Two sunglass lenses, 1 mm thick, hang from this carrier and swing up with it through 180° in front of a pair of spectacles. Measured from its turning axis at the midline (y back, z up), the lenses' rear faces lie at y = −0.75 and are held by 1.3 mm rivets at x = ±10.25, z = −9.5 and x = ±10.9, z = −14.5; it turns in 1.7 mm seats that end at x = ±6.5, passes outside a ledge 14.4 mm wide with its top at z = −0.85 and 0.5 mm corner radii, and stops, when lowered, against a face at y = 0.75 between z = −4.2 and −1.3 and, when raised, in cradles cut for bends of 3 mm radius in two ears behind it, at x = ±6.7 to ±8.7 and up to z = 3.2. A 7 mm wide spring tongue presses from behind with about 6 N and must find a seat at 0°, 90° and 180° while shifting up to 0.9 mm sideways; 200,000 a year are wanted, proof against sweat.

One 1.5 mm stainless wire does the work of shaft, arms and lens mounts, so nothing has to be joined. It is 304, drawn half hard because annealed wire would bend far sooner when a lens is pushed, and it is blackened rather than painted, since paint would wear off under the tongue.

Three flats are ground 0.6 mm from the axis, one for each position. They are 9.4 mm long: the 7 mm tongue plus 1.2 mm a side, which covers the 0.9 mm shift. About 1.7 mm of round wire is left outside each end to run in the seats.

Both bends have a 3 mm radius, two wire diameters, and clear the ledge's rounded corners. The ends are pressed to 0.6 × 2.9 mm, nearly the wire's own cross-section, with their fronts flush at y = −0.75. That leaves 0.8 mm of steel on each side of a rivet hole.

The part in CadQuery (millimetres):

```python
"""Lens bridge, as it hangs with the lenses down. Its turning axis lies at z = FLIP_Z, 42.5 above the origin."""

import cadquery as cq

RIVETS = [(10.25, 33), (10.9, 28)]
RIVET_D = 1.3
FLIP_Z, SHAFT_D, ARM_R = 42.5, 1.5, 3
FLAT = 0.6  # axis to each detent flat
FLAT_L = 9.4  # the spring tongue stays on the flats however far it shifts sideways
TAB_T, TAB_W, TAB_FLARE = 0.4 * SHAFT_D, 1.96 * SHAFT_D, 1.2 * SHAFT_D  # the wire's ends, pressed flat
TAB_L, TAB_END = 11.5, 2
LENS_Y = -SHAFT_D / 2
ARM_TOP, ARM_LOW = (cq.Vector(x, 0, z) for x, z in RIVETS)
ARM_WAY = (ARM_LOW - ARM_TOP).normalized()
ARM_CORNER, ARM_END = ARM_TOP + ARM_WAY * ((FLIP_Z - ARM_TOP.z) / ARM_WAY.z), ARM_LOW + ARM_WAY * TAB_END

tab = cq.Plane(ARM_END - ARM_WAY * TAB_L, (0, 1, 0), ARM_WAY)
neck = cq.Plane(tab.origin - ARM_WAY * TAB_FLARE, (0, 1, 0), ARM_WAY)

# half the shaft, bending down into an arm
path = cq.Wire.makePolygon([cq.Vector(0, 0, FLIP_Z), ARM_CORNER, neck.origin]).fillet(ARM_R)
shaft = cq.Workplane("YZ", origin=(0, 0, FLIP_Z)).circle(SHAFT_D / 2).sweep(path)

# the arm flares into the lens tab, flush with its front
side = (TAB_W - TAB_T) / 2
section = (
    cq.Workplane(tab)
    .moveTo(LENS_Y + TAB_T, -side)
    .lineTo(LENS_Y + TAB_T, side)
    .threePointArc((LENS_Y + TAB_T / 2, TAB_W / 2), (LENS_Y, side))
    .lineTo(LENS_Y, -side)
    .threePointArc((LENS_Y + TAB_T / 2, -TAB_W / 2), (LENS_Y + TAB_T, -side))
    .close()
)
flare = cq.Solid.makeLoft([cq.Workplane(neck).circle(SHAFT_D / 2).val(), section.val()])
rivets = cq.Workplane("XZ").pushPoints(RIVETS).circle(RIVET_D / 2).extrude(SHAFT_D, both=True)
half = shaft.union(flare).union(section.extrude(TAB_L)).cut(rivets)

# detent flats for down, level and upright
flats = (
    cq.Workplane("YZ", origin=(0, 0, FLIP_Z))
    .rect(3 * SHAFT_D, 3 * SHAFT_D)
    .moveTo(0, (FLAT - SHAFT_D) / 2)
    .rect(2 * FLAT, FLAT + SHAFT_D)
    .extrude(FLAT_L / 2, both=True)
)
bridge = half.mirror("YZ", union=True).cut(flats)

result = bridge
```
